People raise this handle to unlatch an instrument's lid, lift the lid by it, and press it down to clamp. It swings up 70 degrees about an axis across the lid. Measure from that axis, handle down, and from the lid's middle. A steel arm stands in each side at 112 to 114 mm, reaching 10.5 mm behind the axis, 141 mm forward and 11 mm above. Each arm ends in a tab whose top face is 1 mm below the axis, with holes for 2.9 mm screws 133 mm forward, at 88 and 100 mm. Spacers of 13 mm diameter run along the axis from 94 to 112 mm.

The lid's raised middle is up to 212 mm wide between the handle's sides. Beside it the lid's surface dips to 18.2 mm below the axis; 106 mm forward it rises to 13 mm below. Stay within the 260 mm width of the body. Loads reach 50 N at the front, in either direction. It is wiped with ethanol, and no metal should show from above. 2,000 a year.

The steel arms carry the load, so the handle can be a shell that covers them: a U in PC-ABS with 2.5 mm walls, open below. It is about 255 mm wide, and its inner faces stay at least 1.7 mm clear of the lid's raised middle. The front bar is 34 mm deep at its lower edge, enough for the fingers of one hand.

The rear ends are round, 17 mm in radius about the axis, so they turn just above the dip in the lid with 1.2 mm to spare. Slots 16 mm wide in the inner walls, open below, let the handle drop over the spacers after the arms are fitted. Bare spacers would show from above: each crosses the gap beside the lid's raised middle, where a strip of steel about 2.5 mm wide and 13 mm long would be seen. So the spacers' designer is asked to put a black shrink sleeve on each, 16 mm long with a 0.3 mm wall. This brings them to 13.6 mm in diameter, and the slots leave at least 0.7 mm round them. The spacers have no sleeves yet, so for now steel shows there and that need is missed.

Four bosses meet the arms' tabs. Their 2.5 mm pilot holes end 2.5 mm under the top face, which keeps the skin whole and the screws hidden. Injection moulding gives the shell in one piece. All walls lean for release, and the upper outside edges are rounded by 1.2 mm for the hand.

CAD program (CadQuery, mm):

```python
"""Handle, drawn down: its axis lies at y = 70, z = 224, the lid's middle at x = 0, and the front toward -Y."""

import math
import cadquery as cq

SIDES = (-1, 1)
THIN = 2.5
DRAFT = 1
PIN_DRAFT = 0.6
MEDIUM = 2
BOSS = 6.2
PILOT = 2.4
BLOCK_Y = 70
PIVOT = (BLOCK_Y, 224)
HANDLE_HALF, HANDLE_IN, HANDLE_R, HANDLE_FRONT, HANDLE_BAR, HANDLE_EDGE, HANDLE_ROUND = 127.5, 107.5, 17, -84, -50, 220, 1.2
ARM_X, ARM_TAB, ARM_SCREWS = 112, 221, [(x, -63) for x in (88, 100)]
HANDLE_SCREWS = [(s * x, y) for s in SIDES for x, y in ARM_SCREWS]


def tan(degrees):
    return math.tan(math.radians(degrees))


def drafted(size, radius, z0, z1, y=0, draft=DRAFT):
    """A rounded block that has its size at z0 and narrows toward z1."""
    way = math.copysign(1, z1 - z0)
    plane = cq.Plane(origin=(0, y, z0), xDir=(way, 0, 0), normal=(0, 0, way))
    profile = cq.Sketch().rect(*size).vertices().fillet(radius)
    return cq.Workplane(plane).placeSketch(profile).extrude(abs(z1 - z0), taper=draft)


def pins(d, z0, z1, at, draft=PIN_DRAFT):
    """Bosses or core pins that have the diameter d at z0 and narrow toward z1."""
    height = abs(z1 - z0)
    pin = cq.Solid.makeCone(
        d / 2, d / 2 - height * tan(draft), height, cq.Vector(0, 0, 0), cq.Vector(0, 0, z1 - z0)
    )
    return cq.Workplane("XY", origin=(0, 0, z0)).pushPoints(at).eachpoint(pin)


def handle_side(inset):
    """The side view, drawn in y and z, right across the handle."""
    y, z = PIVOT
    radius = HANDLE_R - inset
    sweep = -91 if inset else -184
    start, middle, end = [
        (y + radius * math.cos(math.radians(a)), z + radius * math.sin(math.radians(a)))
        for a in (91, 91 + sweep / 2, 91 + sweep)
    ]
    side = (
        cq.Workplane("YZ", origin=(-160, 0, 0))
        .moveTo(*start)
        .lineTo(HANDLE_FRONT + 10 + 0.6 * inset, 238 - inset)
        .lineTo(HANDLE_FRONT + 1.15 * inset, HANDLE_EDGE)
    )
    if inset:
        side = (
            side.lineTo(HANDLE_FRONT - 10, HANDLE_EDGE)
            .lineTo(HANDLE_FRONT - 10, 200)
            .lineTo(y + 30, 200)
            .lineTo(y + 30, z)
            .lineTo(*end)
        )
    else:
        side = side.threePointArc((-20, 212.3), end)
    return side.threePointArc(middle, start).close().extrude(320)


def handle_form(inset):
    form = (
        drafted((2 * (HANDLE_HALF - inset), 300), 3, 198, 245)
        .intersect(handle_side(inset))
        .cut(drafted((2 * (HANDLE_IN + 0.7 + inset), 200 + 2 * inset), 14 + inset, 245, 198, HANDLE_BAR + 100))
    )
    if inset:
        form = form.edges().filter(lambda e: e.Center().z > PIVOT[1] + 1).fillet(inset / 2)
    return form


def handle_notches():
    """Slots for the arms' spacers, with room for shrink sleeves that bring them to 13.6 mm across."""
    y, z = PIVOT
    profile = (
        cq.Sketch()
        .polygon([(y - 8, 200), (y + 8, 200), (y + 7.5, z + 7.5), (y - 7.5, z + 7.5), (y - 8, 200)])
        .vertices(">Y")
        .fillet(7)
    )
    return cq.Workplane("YZ", origin=(-ARM_X, 0, 0)).placeSketch(profile).extrude(2 * ARM_X)


def handle_pilots():
    return pins(PILOT + 0.1, ARM_TAB + MEDIUM, 235.7, HANDLE_SCREWS)


handle = (
    handle_form(0)
    .edges()
    .filter(lambda e: e.Center().z > 222 and e.Center().y < PIVOT[0] + 30)
    .fillet(HANDLE_ROUND)
    .cut(handle_form(THIN))
    .cut(handle_notches())
    .union(pins(BOSS + 0.3, 237, ARM_TAB + MEDIUM, HANDLE_SCREWS))
    .cut(handle_pilots())
)

result = handle
```
